A laser profiler of 1.4 kg, 240 × 100 mm in plan, has to sit on top of a camera box that is only 176 × 80 mm. Positions are from the middle of the box top's rear edge, sideways and forward. The box has M4 threads at ±60 mm, 15.2 and 51.2 mm forward. The profiler's M5 threads, in its flat underside, lie at −104 and +108 mm on the same two lines, so they miss the box. Two plugs, 15 mm thick, hang from the profiler 19.8 mm behind the edge and must stay free. A rangefinder on the box's side lies under the two M5 threads at −104 mm, with its top 10 mm below the box's. The head is carried by a robot arm through wet tunnels. 12 a year are needed.

The profiler's screws fall outside the box, so something flat has to reach past both its sides. A plain plate of 4 mm 5052 does it, laser cut with no bends and powder coated black.

It is 232 mm long, enough to take the M5 screws from below, 16 and 20 mm outside the box's walls. The profiler goes on before the rangefinder, which leaves no room for a key under two of these screws. It is 62 mm wide and starts 2 mm in front of the box's rear edge, which keeps it well clear of the hanging plugs.

The profiler's flat base covers the four M4 screws into the box, so these are countersunk. Their heads need 2.2 mm of depth, and 4 mm of plate leaves 1.8 mm of straight hole below. The load is small: the profiler weighs 14 N, and the overhang is 20 mm at most. The M5 holes are 5.5 mm, and the corners are rounded to 4 mm.

CAD program (build123d, mm):

```python
"""Profiler shelf. z = 0 is the box's top. The middle of its rear edge is at x = -18, y = -39.2, and y runs forward."""

from build123d import *

BOX_X = -18
PROFILER_X = -16
SHELF, SHELF_Y, SHELF_SCREW, PROFILER_SCREW = (232, 62, 4), -6, (60, 18), (106, 18)
CLEAR = {2.2: 2.4, 2.5: 2.9, 3: 3.4, 4: 4.5, 5: 5.5, 6: 6.6, 8: 9}
SUNK = 2.24  # ISO 10642 head, in diameters


def half_section(*corners):
    """The half section of a round piece. A corner is (diameter, z), or (diameter, z, chamfer)."""
    spots, points = [Vector(c[0] / 2, c[1]) for c in corners], []
    for i, (corner, at) in enumerate(zip(corners, spots)):
        beside = spots[i - 1], spots[(i + 1) % len(spots)]
        points += [at + (other - at).normalized() * corner[2] for other in beside] if len(corner) > 2 else [at]
    with BuildSketch(Plane.XZ) as sketch:
        Polygon(*points, align=None)
    return sketch.sketch


def plate_sketch(w, l, r=0, at=(0, 0), plane=Plane.XY):
    with BuildSketch(plane) as sketch:
        with Locations(at):
            RectangleRounded(w, l, r) if r else Rectangle(w, l)
    return sketch.sketch


def facing(at, way, x=None):
    """A place whose z points out of a face."""
    return Plane(at, z_dir=way, x_dir=x).location


def four(x, y):
    return [(sx * x, sy * y) for sy in (-1, 1) for sx in (-1, 1)]


def upward(spots, z, way=1):
    return [facing((x, y, z), (0, 0, way), (1, 0, 0)) for x, y in spots]


def drill(places, d, depth, over=0.0):
    """Plain holes, each down its place's z."""
    with Locations(*[p * Pos(0, 0, over) for p in places]):
        Cylinder(d / 2, depth + over, align=(Align.CENTER, Align.CENTER, Align.MAX), mode=Mode.SUBTRACT)


def drill_sunk(places, size, depth):
    """Clearance holes for countersunk screws."""
    head, d = SUNK * size, CLEAR[size]
    with BuildPart() as tool:
        revolve(half_section((0, 1), (head + 2, 1), (d, (d - head) / 2), (d, -depth), (0, -depth)), Axis.Z)
    with Locations(*places):
        add(tool.part, mode=Mode.SUBTRACT)


SHELF_SCREWS = [(BOX_X + x, SHELF_Y + y) for x, y in four(*SHELF_SCREW)]
PROFILER_SCREWS = [(PROFILER_X + x, SHELF_Y + y) for x, y in four(*PROFILER_SCREW)]

t = SHELF[2]
with BuildPart() as shelf:
    extrude(plate_sketch(*SHELF[:2], 4, (PROFILER_X, SHELF_Y)), t)
    drill_sunk(upward(SHELF_SCREWS, t), 4, t)
    drill(upward(PROFILER_SCREWS, t), CLEAR[5], t)

result = shelf.part
```
